This block swings in a robot's fork and carries a hollow, turning tool flange. Datum: where the axes cross; x to the tool, y left along the swing axis, z up; mm; angles from x towards z.

- Flange: tube 60; ring gear 80, x −55 to −42.5. Bearing ring 76, clamped from x = 49.5.
- Nose, bore 76, on x = 43: four M5 on 95, at 45°.
- Back cover on x = −56: M4 at y ±32, z ±40; 3 mm dowels at (41, 28), (−41, −28).
- Swing drive: spigot 60, face y = 50; six M6 on 36, first at −7°, screwed from the right.
- Pinion cartridge 33 at x −35.9, z 27.1, y −50.5 to −39; pinion 14, to y = −24; three M3 on 42, first 143°. Its flange: 50, y −53.5 to −51.
- Two gears 47, one round the swing axis, one round the pinion's: y −59.5 to −54.
- Side cover on y = −57.5: M3 on radius 37.3 at 20, 80, 210, 260, 320°, on 29 round the pinion at 85, 140°; dowels on 37.3 at 50, 235°.
- Peak 96 N m about y. Greased. 300 yearly.

Lugs on both sides make this a casting: A356, sand-cast solid, then machined from all six sides and painted. Aluminium keeps weight off the arm's end.

The block is 96 mm high, or 109 mm with the lug round the pinion. An 82 mm bore clears the ring gear by 1 mm all round and leaves about 7 mm of wall; ahead of it the bore narrows to 70 mm round the flange's tube. A 76 mm spigot on the front face clamps the bearing and centres the nose.

The swing drive bolts to a 12 mm wall. Its screws go in through a 47 mm access bore, which their heads, 46 mm over all, just pass. Six M6 at 9 kN each with a friction of 0.15 hold 6 × 9,000 × 0.15 × 0.018 = 146 N m, against the 96 N m peak.

On the right, a 7 mm deep pocket holds the cartridge's flange and part of the gears' width. Threads below and above take a grease nipple and an outlet plug.

CAD program (FreeCAD, mm):

```python
"""Wrist housing."""

import math
import FreeCAD as App
import Part
from FreeCAD import Vector

PLAY = 0.04  # taken off a pilot's diameter
SHIM = 0.5  # the middle one of a set in steps of 0.02, from which the fitter chooses
LEAD = 0.5
DRAFT = 1.2
PITCH = {3: 0.5, 4: 0.7, 5: 0.8, 6: 1}
TAP_DRILL = {3: 2.5, 4: 3.3, 5: 4.2, 6: 5}
CLEAR = {6: 6.6}
POINT = math.tan(math.radians(20))  # a 140 degree drill's point, for each mm of radius
X, Y, Z = Vector(1, 0, 0), Vector(0, 1, 0), Vector(0, 0, 1)


def polar(r, angle, centre=(0, 0)):
    return centre[0] + r * math.cos(math.radians(angle)), centre[1] + r * math.sin(math.radians(angle))


def circle_of(count, diameter, start=0, centre=(0, 0)):
    return [polar(diameter / 2, start + 360 * k / count, centre) for k in range(count)]


def four(u, v):
    return [(a * u, b * v) for a, b in ((1, 1), (-1, 1), (-1, -1), (1, -1))]


def xz(points, y):
    return [Vector(u, y, v) for u, v in points]


def yz(points, x):
    return [Vector(x, u, v) for u, v in points]


def band(circles, y, grow=0):
    """The wire at y of a band laid round circles (x, z, radius)."""
    normals, arcs, edges = [], [], []
    for a, b in zip(circles, circles[1:] + circles[:1]):
        normals.append(math.degrees(math.atan2(b[1] - a[1], b[0] - a[0]) - math.acos((a[2] - b[2]) / math.dist(a[:2], b[:2]))))
    for k, (u, v, r) in enumerate(circles):
        sweep = (normals[k] - normals[k - 1]) % 360
        arcs.append(xz([polar(r + grow, normals[k - 1] + sweep * f, (u, v)) for f in (0, 0.5, 1)], y))
    for arc, following in zip(arcs, arcs[1:] + arcs[:1]):
        edges.append(Part.Arc(*arc).toShape())
        edges.append(Part.LineSegment(arc[2], following[0]).toShape())
    return Part.Wire(edges)


def taper(length):
    return abs(length) * math.tan(math.radians(DRAFT))


def bore(point, way, steps):
    """Tools for steps (diameter, depth), with a lead-in chamfer on a fit."""
    tools, top = [], 0
    for d, depth, *fit in steps:
        if fit:
            tools.append(Part.makeCone(d / 2 + LEAD, d / 2, LEAD, point - way * top, -way))
            top += LEAD
        tools.append(Part.makeCylinder(d / 2, depth - top, point - way * top, -way))
        top = depth
    return tools


def drill(points, way, d, depth, drill_d, drilled):
    tools = []
    for p in points:
        tools += bore(p, way, [(d, depth), (drill_d, drilled)])
        tools.append(Part.makeCone(drill_d / 2, 0, drill_d / 2 * POINT, p - way * drilled, -way))
    return tools


def tapped(points, way, m, depth, drilled=0):
    return drill(points, way, m, depth, TAP_DRILL[m], drilled or depth + 3 * PITCH[m])


def clearance(points, way, m, thickness):
    return [Part.makeCylinder(CLEAR[m] / 2, thickness, p, -way) for p in points]


def doweled(points, way, d, depth):
    """Reamed for a dowel pin, which is pressed in."""
    return drill(points, way, d - 0.02, depth, d - 0.22, depth + 1)


NIPPLE_RISE = 0.2  # on a face with draft, a grease nipple holds by its taper thread and stands clear
BEND_OUTPUT_D = 60


def grease_hole(point, way, depth):
    return tapped([point], way, 6, 8, depth)


BEND_FACE = 50
WRIST_W, WRIST_CORNER, WRIST_BACK, WRIST_FACE, WRIST_PARTING = 96, 16, -56, 43, -30
LUG_R = 42
OUTPUT_SEAT = 38
LEFT_LUG = 53
RIGHT_LUG = -57.5
NOSE_SCREWS = circle_of(4, 95, 45)
BACK_SCREWS = four(32, 40)
BACK_DOWELS = [(41, 28), (-41, -28)]
DOWEL_D, DOWEL_L = 3, 10
TWIST_MODULE = 1
TWIST_TEETH = 45
HYPOID_ANGLE = 143
HYPOID_AT = polar(TWIST_MODULE * TWIST_TEETH, HYPOID_ANGLE)
GEAR_LUG = [(0, 0, LUG_R), (*HYPOID_AT, 33)]
GEAR_POCKET, GEAR_POCKET_Y, ACCESS_D = [(0, 0, 30), (*HYPOID_AT, 25.5)], -50.5, 47
SIDE_COVER_PATTERN = [polar(37.3, a) for a in (80, 20, 320, 260, 210)] + [polar(29, a, HYPOID_AT) for a in (140, 85)]
SIDE_COVER_DOWELS = [polar(37.3, a) for a in (50, 235)]
TWIST_BEARING, TWIST_BEARING_X, WRIST_BORE = (60, 76, 8, 69), 50, 70
SPIGOT_END = TWIST_BEARING_X - SHIM  # a shim on each ring takes up the bearing's width tolerance
PINION_BEARING_Y = (38.5, 48.5)
CARTRIDGE_D = 33
CARTRIDGE_SCREWS = circle_of(3, 42, HYPOID_ANGLE, HYPOID_AT)
RING_GEAR_D = 80
RING_GEAR_X = (-55, -42.5)
WAVE_OUTPUT_SCREWS = circle_of(6, 36, HYPOID_ANGLE + 30)  # they pass on both sides of the cartridge
WRIST_BORES = {
    "flange": bore(Vector(WRIST_BACK, 0, 0), -X, [(RING_GEAR_D + 2, RING_GEAR_X[1] + 1 - WRIST_BACK), (WRIST_BORE, TWIST_BEARING_X + 1 - WRIST_BACK)]),
    "output": bore(Vector(0, LEFT_LUG, 0), Y, [(BEND_OUTPUT_D, LEFT_LUG - BEND_FACE, "fit")]),
    "access": bore(Vector(0, GEAR_POCKET_Y, 0), -Y, [(ACCESS_D, OUTPUT_SEAT - GEAR_POCKET_Y)]),
    "pinion": bore(Vector(HYPOID_AT[0], GEAR_POCKET_Y, HYPOID_AT[1]), -Y, [(CARTRIDGE_D, 0.5 - GEAR_POCKET_Y - PINION_BEARING_Y[0], "fit"), (18, 30)]),
}
WRIST_HOLES = {
    "nose": tapped(yz(NOSE_SCREWS, WRIST_FACE), X, 5, 11),
    "back cover": tapped(yz(BACK_SCREWS, WRIST_BACK), -X, 4, 8.5, 10),
    "output": clearance(xz(WAVE_OUTPUT_SCREWS, BEND_FACE), Y, 6, BEND_FACE - OUTPUT_SEAT),
    "side cover": tapped(xz(SIDE_COVER_PATTERN, RIGHT_LUG), -Y, 3, 7, 8),
    "cartridge": tapped(xz(CARTRIDGE_SCREWS, GEAR_POCKET_Y), -Y, 3, 8),
    "grease": grease_hole(Vector(0, 0, -WRIST_W / 2 - NIPPLE_RISE), -Z, 15),
    "outlet": grease_hole(Vector(0, 0, WRIST_W / 2 + NIPPLE_RISE), Z, 15),
    "side dowels": doweled(xz(SIDE_COVER_DOWELS, RIGHT_LUG), -Y, DOWEL_D, DOWEL_L / 2),
    "back dowels": doweled(yz(BACK_DOWELS, WRIST_BACK), -X, DOWEL_D, DOWEL_L / 2),
}


def wrist_casting():
    half = WRIST_W / 2
    lug = Part.makeLoft([band(GEAR_LUG, WRIST_PARTING, taper(RIGHT_LUG - WRIST_PARTING)), band(GEAR_LUG, RIGHT_LUG)], True, True)
    lug = lug.cut(Part.makeBox(90 + WRIST_BACK, half, 180, Vector(-90, -half, -90)))  # room for the back cover

    side = [(-half, half + taper(WRIST_PARTING) - taper(half + WRIST_PARTING)), (WRIST_PARTING, half + taper(WRIST_PARTING)), (half, half - taper(half))]
    corners = yz(side + [(y, -z) for y, z in side[::-1]], WRIST_BACK)
    body = Part.Face(Part.makePolygon(corners + corners[:1])).extrude(X * (WRIST_FACE - WRIST_BACK))
    body = body.makeFillet(WRIST_CORNER, [e for e in body.Edges if e.BoundBox.XLength > 90 and abs(abs(e.CenterOfMass.y) - half) < 0.01])
    wrist = lug.fuse(body).removeSplitter()

    boss = Part.makeCone(LUG_R, LUG_R - taper(LEFT_LUG - 30), LEFT_LUG - 30, Vector(0, 30, 0), Y)
    wrist = wrist.fuse(boss).removeSplitter()
    # the seam between the boss and the body
    seam = [e for e in wrist.Edges if all(40 < v.Y < 50 and math.hypot(v.X, v.Z) < LUG_R for v in e.Vertexes)]
    wrist = wrist.makeFillet(3, seam)

    # spigot that clamps the flange's bearing
    spigot = Part.makeCylinder((TWIST_BEARING[1] - PLAY) / 2, SPIGOT_END - WRIST_FACE + 1, Vector(WRIST_FACE - 1, 0, 0), X)
    return wrist.fuse(spigot).removeSplitter()


wrist = wrist_casting()
wrist = wrist.cut(Part.Face(band(GEAR_POCKET, RIGHT_LUG)).extrude(Y * (GEAR_POCKET_Y - RIGHT_LUG)))
for tools in [*WRIST_BORES.values(), *WRIST_HOLES.values()]:
    wrist = wrist.cut(tools)

result = wrist.removeSplitter()
Part.show(result)
```
